Each of the two pistons in a gate drive moves a common yoke through this rod, pushing with 950 N and pulling with 890 N at 0.6 MPa over a million cycles of 64 mm each way. The yoke runs on its own rollers and must not be guided by the rod; it has a slot 12.6 mm high, crossed by a 4 mm pin 5 mm from the slot's floor, and the piston's seat, with an M8 thread 15 mm deep, lies 93.5 mm from that floor. Between them the rod runs through a bronze bush of 12.02 mm bore and a 12 x 2.5 mm O-ring, which measures 11.3 mm inside when it sits empty in its groove; the rod enters both yoke end first, and when the gate is open the bush begins 12.5 mm from the slot's floor. Two per drive make 800 a year, working at 5 to 60 °C.

The rod has to push, pull and slide in a seal, but never steer the yoke. I turn it from C45 and chrome it, because the seal and bush rub on it for a million cycles.

The yoke end has a 4.5 mm eye on the 4 mm pin, and a 10 mm nose in the 12.6 mm slot, so it can float sideways. The eye sits 5.1 mm from the end. When pushing, the rod's end face therefore bears on the slot's floor and the pin is unloaded. The pin only pulls.

The thin nose also protects the O-ring during assembly: at 10 mm the edges of the eye pass through its 11.3 mm opening without touching, and a 2.5 mm taper then spreads it. Nose and taper take 11 mm, so the full 11.96 mm diameter still begins 1.5 mm ahead of the bush when the gate is open.

The other end is an M8 stud, 13 mm long. Its 6.2 mm thread relief is the weakest section: 890 N / 30 mm² = 30 MPa.

CAD program (CadQuery, mm):

```python
"""Piston rod."""

import cadquery as cq

EDGE = 0.5
LIFT, CAM_TRAVEL = 55, 9  # straight travel of the gate, then the pistons' further travel
STROKE = LIFT + CAM_TRAVEL
POSE = 14
PIVOT_SHUT, ARM = 20, 60  # the pivot's seat, and from there to the cam rollers
PIVOT_X = PIVOT_SHUT + LIFT - POSE
SHAFT_X = PIVOT_X + ARM + CAM_TRAVEL
PLATE_L = 162
CLEVIS_X = 8.5
CLEVIS_PIN_X = 13.5
BORE_X = 17
BUMPER_T = 3
BUMPER_SINK = 1.5
PISTON_OPEN = BORE_X + BUMPER_T - BUMPER_SINK + STROKE
PISTON_X = PLATE_L + PISTON_OPEN - POSE
PUSH_D, STUD_D, STUD_L, STUD_CHAMFER, UNDERCUT_D, UNDERCUT_W = 12, 8, 13, 1, 6.2, 2.15
PUSH_L = PISTON_X + BUMPER_SINK - SHAFT_X - CLEVIS_X
PUSH_FIT = PUSH_D - 0.04
NOSE_D, NOSE_L, NOSE_LEAD = 10, 8.5, 2.5  # the eye passes the rod seal without touching it
EYE_D, EYE_X = 4.5, CLEVIS_PIN_X - CLEVIS_X + 0.1  # each rod floats on its pin, so only the rails guide the yoke

rod = (
    cq.Workplane("XY")
    .polyline([
        (0, 0),
        (0, NOSE_D / 2 - EDGE),
        (EDGE, NOSE_D / 2),
        (NOSE_L, NOSE_D / 2),
        (NOSE_L + NOSE_LEAD, PUSH_FIT / 2),
        (PUSH_L, PUSH_FIT / 2),
        (PUSH_L, UNDERCUT_D / 2),
        (PUSH_L + UNDERCUT_W, UNDERCUT_D / 2),
        (PUSH_L + UNDERCUT_W, STUD_D / 2),
        (PUSH_L + STUD_L - STUD_CHAMFER, STUD_D / 2),
        (PUSH_L + STUD_L, STUD_D / 2 - STUD_CHAMFER),
        (PUSH_L + STUD_L, 0),
    ])
    .close()
    .revolve(360, (0, 0, 0), (1, 0, 0))
)
eye = cq.Workplane("XY").center(EYE_X, 0).circle(EYE_D / 2).extrude(PUSH_D, both=True)

result = rod.cut(eye)
```
